- Side member of a welded, floor-standing machine frame. Four lie at the top and four at the bottom, on both sides of the machine.
- It fits between two legs, 76.2 mm square, at 841.9 mm centres.
- Datum for all fixings: the middle of its outer face.
- Two magnets with M5 studs hold a cover panel, at ±300 mm, 8.9 mm below the datum.
- The panel's middle lies 20 mm to the left or right, depending on where the member stands. There, on upper members only, an M5 locating pin sits 1.6 mm above the datum.
- Also on upper members, a safety switch sits 20.9 mm below the datum at the panel's middle, on two M4 screws 40 mm apart.
- At worst, a cross member welded 229 mm off the middle brings 1,000 N down.
- Dry workshop. 240 needed a year.

One rail has to serve top and bottom, left and right, so it carries the fixings for both panel positions.

It is S235 box tube, 76.2 mm square to match the legs, sawn square to 841.9 − 76.2 = 765.7 mm. S235 welds easily and needs no tooling.

The 4.76 mm wall is thick enough to tap: six turns of M5, with room for long studs in the hollow behind. This saves nuts that nobody could reach. Only the outer wall is tapped. There are M5 holes at ±300 mm for the magnets and at ±20 mm for the pin. The two switch positions need M4 holes at −40, 0 and +40 mm; the middle one serves both.

Strength is not the limit. With simply supported ends, the 1,000 N gives 123 N m, and 123,000 / 29,400 mm³ = 4.2 MPa.

CAD program (build123d, mm):

```python
"""Long rail, along x with z up. The origin is the tube's centre; the middle of the outer face, the datum for the fixings, lies at y = -38.1."""

from build123d import *

UP = (0, 0, 1)
RIGHT = (1, 0, 0)
BACK = (0, 1, 0)
CUT = Mode.SUBTRACT
PITCH = {3: 0.5, 4: 0.7, 5: 0.8, 6: 1, 8: 1.25, 9.73: 0.907, 10: 1.5, 12: 1.75, 16: 2}  # ISO coarse; 9.73 is G1/8
SKIN = 1.52  # 16 gauge cover sheet


def pm(value, about=0):
    """Two values, either side of about."""
    return about - value, about + value


def grid(us, vs):
    return [(u, v) for u in us for v in vs]


def around(pattern, centres):
    """The pattern repeated about each centre."""
    return [(a + u, b + v) for a, b in centres for u, v in pattern]


def at_y(y, points):
    return [(x, y, z) for x, z in points]


def facing(point, way):
    """The place at point whose z runs along way."""
    return Plane(origin=point, x_dir=BACK if abs(way[0]) > 0.5 else RIGHT, z_dir=way).location


def across(axis, value):
    """The sketch plane square to an axis: x has (y, z), y has (x, z), z has (x, y)."""
    return {"x": Plane.YZ.offset(value), "y": Plane.XZ.offset(-value), "z": Plane.XY.offset(value)}[axis]


def pull(sketch, axis, span, mode):
    extrude(sketch.sketch, amount=abs(span[1] - span[0]), dir={"x": RIGHT, "y": BACK, "z": UP}[axis], mode=mode)


def rounded(axis, span, u, v, r, mode=Mode.ADD):
    """A rectangle with round corners, extruded over span along axis."""
    with BuildSketch(across(axis, min(span))) as sketch:
        with Locations((sum(u) / 2, sum(v) / 2)):
            RectangleRounded(abs(u[1] - u[0]), abs(v[1] - v[0]), r)
    pull(sketch, axis, span, mode)


def pegs(points, way, d, length, mode=Mode.ADD):
    with Locations(*[facing(p, way) for p in points]):
        Cylinder(d / 2, length, align=(Align.CENTER, Align.CENTER, Align.MIN), mode=mode)


def drilled(points, way, d, depth):
    pegs(points, way, d, depth, CUT)


def tapped(points, way, m, depth, blind=True):
    """Threads at their major diameter; under a blind one the tap drill runs three pitches on."""
    drilled(points, way, m, depth)
    if blind:
        drilled(points, way, round(m - PITCH[m] + 0.01, 1), depth + 3 * PITCH[m])


LENGTH = 1800
PANEL_Z = (100, 664)
BAND_Z = (665, 700)
WAIST = BAND_Z[1]
TUBE, TUBE_WALL, TUBE_R = 76.2, 4.76, 6
FRAME_INSET = 20
PAN_T = 3.04
FRAME_TOP = WAIST - PAN_T
LEG_Y = (FRAME_INSET + TUBE / 2, LENGTH / 2, LENGTH - FRAME_INSET - TUBE / 2)
BAY_Y = ((LEG_Y[0] + LEG_Y[1]) / 2, (LEG_Y[1] + LEG_Y[2]) / 2)
LONG_RAIL_L = LEG_Y[1] - LEG_Y[0] - TUBE
MAGNET_D = 25
MAGNET_Z = PANEL_Z[1] - SKIN - MAGNET_D / 2 - (FRAME_TOP - TUBE / 2)  # from a rail's middle: a panel's top flange rests on them
MAGNET_SPAN = {"long": 300, "cross": 400}
PANEL_PIN_Z = PANEL_Z[1] - 3.5
GUARD_SWITCH_PITCH = 40
GUARD_SWITCH_Z = 638
SEAM = 2
SIDE_PANEL_W = LENGTH / 2 - FRAME_INSET - SEAM
SIDE_PANEL_OFF = round(BAY_Y[0] - FRAME_INSET - SIDE_PANEL_W / 2)  # a side panel's middle lies so far from its rail's, to either side


def switch_screws(centres):
    return around(grid(pm(GUARD_SWITCH_PITCH / 2), [0]), centres)


length = LONG_RAIL_L
magnets = MAGNET_SPAN["long"]
middles = pm(SIDE_PANEL_OFF)

level = FRAME_TOP - TUBE / 2
with BuildPart() as tube:
    rounded("x", pm(length / 2), pm(TUBE / 2), pm(TUBE / 2), TUBE_R)
    rounded("x", pm(length / 2), pm(TUBE / 2 - TUBE_WALL), pm(TUBE / 2 - TUBE_WALL), TUBE_R - TUBE_WALL, CUT)
    if magnets:
        tapped(at_y(-TUBE / 2, grid(pm(magnets), [MAGNET_Z]) + grid(middles, [PANEL_PIN_Z - level])), BACK, 5, TUBE_WALL, blind=False)
        tapped(at_y(-TUBE / 2, sorted(set(switch_screws(grid(middles, [GUARD_SWITCH_Z - level]))))), BACK, 4, TUBE_WALL, blind=False)

result = tube.part
```
